In each finger of a prosthetic hand, one flexible piece joins the first segment to the second. It is the joint's only hinge and its spring.

What it must do:
- Bend from straight to 75°, and rest at 45° when no cord pulls.
- Straighten with no more than 8 N in a cord that runs 3.2 mm behind the axis.
- Resist twist as well as the width allows.

What it meets:
- Two rigid segments whose faces stand 1 mm either side of the axis. Their slots flare at the mouth and hold the piece only from 1.5 mm either side, so that 3 mm of it is free when flat. The narrowest finger is 14 mm wide here, and each segment offers up to 8 mm of depth from the axis for fixing.
- A closing cord, which runs 4.3 mm in front of the axis when straight and 5.4 mm at full bend.
- A sensor lead 0.8 mm thick, which must cross at the axis, in the middle, so that its length doesn't change.

It lives with sweat and sun at up to 60 °C. Four fingers in each of 50 hands make 200 a year.

A flat strip bent through the full 75° would strain 0.75 x 1.31 / 3 = 33% at its surface. Formed to the 45° rest pose, it bends 45° back and 30° on, and strains 0.75 x 0.785 / 2.84 = 21%. So the piece is laser cut from 1.5 mm thermoplastic polyurethane sheet, 95 Shore A, and hot-formed. Cast polyurethane is cross-linked and wouldn't reliably keep the bend.

The lead wants the middle, and twist is best resisted at the edges. Two straps 3.25 mm wide, 11 mm across both, serve both wishes and leave 4.5 mm between them. A bridge 2.5 mm deep joins them at one end, well inside the segment, so that it is handled as one piece.

With a modulus of 40 MPa the straps give 40 x 6.5 x 1.5³ / 12 / 2.84 = 26 N mm/rad. Straightening takes 26 x 0.785 / 3.2 = 6.4 N of the 8 N allowed.

The tongues are 6 mm long, with 0.5 mm barbs that hold them in their slots while the adhesive cures.

CAD program (FreeCAD, mm):

```python
"""Medial web."""

import math

import FreeCAD as App
import Part
from FreeCAD import Vector

WEB_T = 1.5
BRIDGE = 2.5
BARB = 0.5
CLOSED = 0.6  # how far the relaxed fingers stand closed

# The middle hinge
REACH = 75
WIDTH = 11
STRAP = 3.25
FREE = 1.5
EMBED = 6
BRIDGE_SIDE = -1


def tongue_edge(width, embed):
    """One edge of a web's tongue, as (x, depth): a waist, a barb that catches behind a tooth of the slot, and a lead-in."""
    half = width / 2
    return [(half, 0), (half, embed / 6), (half - BARB, embed / 2), (half, embed / 2), (half, embed * 3 / 4), (half - BARB, embed)]


def both_edges(edge):
    return edge + [(-x, z) for x, z in edge[::-1]]


def web_radius(free, angle):
    return free / math.tan(math.radians(angle / 2))


angle = REACH * CLOSED
x_axis = Vector(1, 0, 0)
gap = WIDTH - 2 * STRAP

# Two straps, bent about the hinge axis
parts = []
for x in (-WIDTH / 2, WIDTH / 2 - STRAP):
    section = Part.makePlane(STRAP, WEB_T, Vector(x, -WEB_T / 2, -FREE))
    parts.append(section.revolve(Vector(0, -web_radius(FREE, angle), -FREE), x_axis, angle))

# A slotted tongue at each end
for side, turn in ((-1, 180), (1, angle)):
    points = [Vector(x, -WEB_T / 2, FREE + z) for x, z in both_edges(tongue_edge(WIDTH, EMBED))]
    profile = Part.Face(Part.makePolygon(points + points[:1]))
    tongue = profile.extrude(Vector(0, WEB_T, 0))
    depth = EMBED - BRIDGE * (side == BRIDGE_SIDE)
    slot = Part.makeBox(gap, WEB_T, 2 * depth, Vector(-gap / 2, -WEB_T / 2, FREE - depth))
    tongue = tongue.cut(slot).rotated(Vector(0, 0, 0), x_axis, turn)
    parts.extend(tongue.Solids)

result = parts[0].multiFuse(parts[1:]).removeSplitter()
Part.show(result)
```
